Twice on every bath, so 600 times a year, we need a handle for lifting a rack of test tubes out of warm water.

It stands on the flat top of the rack's side channel, a 1.5 mm sheet. Two holes there, 3.8 mm across and 58 mm apart, let M3 screws come up from below. The screws stand 5 mm above the sheet. They also hold a runner under it, which is adjusted by shifting the screws up to 0.4 mm in their holes; the handle must still seat on the sheet then.

The loaded rack weighs 50 N. Normally two hands share it, but one handle must bear all of it. Two or three fingers, perhaps wet or gloved, should hook under it easily. Nothing above the channel limits its height.

Steam and splashes reach it from a bath at up to 80 °C, and it is wiped with 70% ethanol. It shouldn't have crevices or sharp ends.

A single bent rod has no joints to trap dirt, and its ends can take the screws directly. It is 5 mm stainless 304, bent twice, tapped and polished.

The diameter comes from the feet. An M3 thread leaves 1 mm of wall in a 5 mm rod. With the screw shifted by 0.4 mm, the foot still overlaps the 3.8 mm hole by 0.2 mm all round; a 4 mm rod would not.

Strength follows easily. With the whole 50 N at the middle of the 58 mm span, and the legs taken as simple supports, the moment is 50 x 58 / 4 = 725 N mm. Divided by 12.3 mm³, that is 59 MPa, far below the yield of 304.

The grip's underside is 20.5 mm above the sheet, with 53 mm between the legs, for two or three fingers. The bends have a radius of 7.5 mm on the centreline, 1.5 times the rod. They leave 15.5 mm of straight leg, enough for threads 7 mm deep in 9 mm holes.

The part in build123d (millimetres):

```python
"""Handle."""

from build123d import *

PLATE = 3
HANDLE_D = 5
HANDLE_L = 58
HANDLE_H = 23
HANDLE_R = 7.5


def bore(plane, points, d, depth=PLATE):
    """Cuts round holes to that depth on both sides of the plane."""
    with Locations(plane), Locations(*points):
        Cylinder(d / 2, 2 * depth, mode=Mode.SUBTRACT)


def bent_rod(points, radius, d, inside=0):
    """Adds a rod or tube that follows the points."""
    with BuildLine() as path:
        FilletPolyline(points, radius=radius)
    with BuildSketch(Plane(points[0], z_dir=Vector(points[1]) - points[0])) as end:
        Circle(d / 2)
        if inside:
            Circle(inside / 2, mode=Mode.SUBTRACT)
    sweep(end.sketch, path.wire())


HANDLE_TAP = 7

y = HANDLE_L / 2
with BuildPart() as handle:
    bent_rod([(0, -y, 0), (0, -y, HANDLE_H), (0, y, HANDLE_H), (0, y, 0)], HANDLE_R, HANDLE_D)
    bore(Plane.XY, [(0, -y), (0, y)], 3, HANDLE_TAP)
    bore(Plane.XY, [(0, -y), (0, y)], 2.5, HANDLE_TAP + 2)

result = handle.part
```
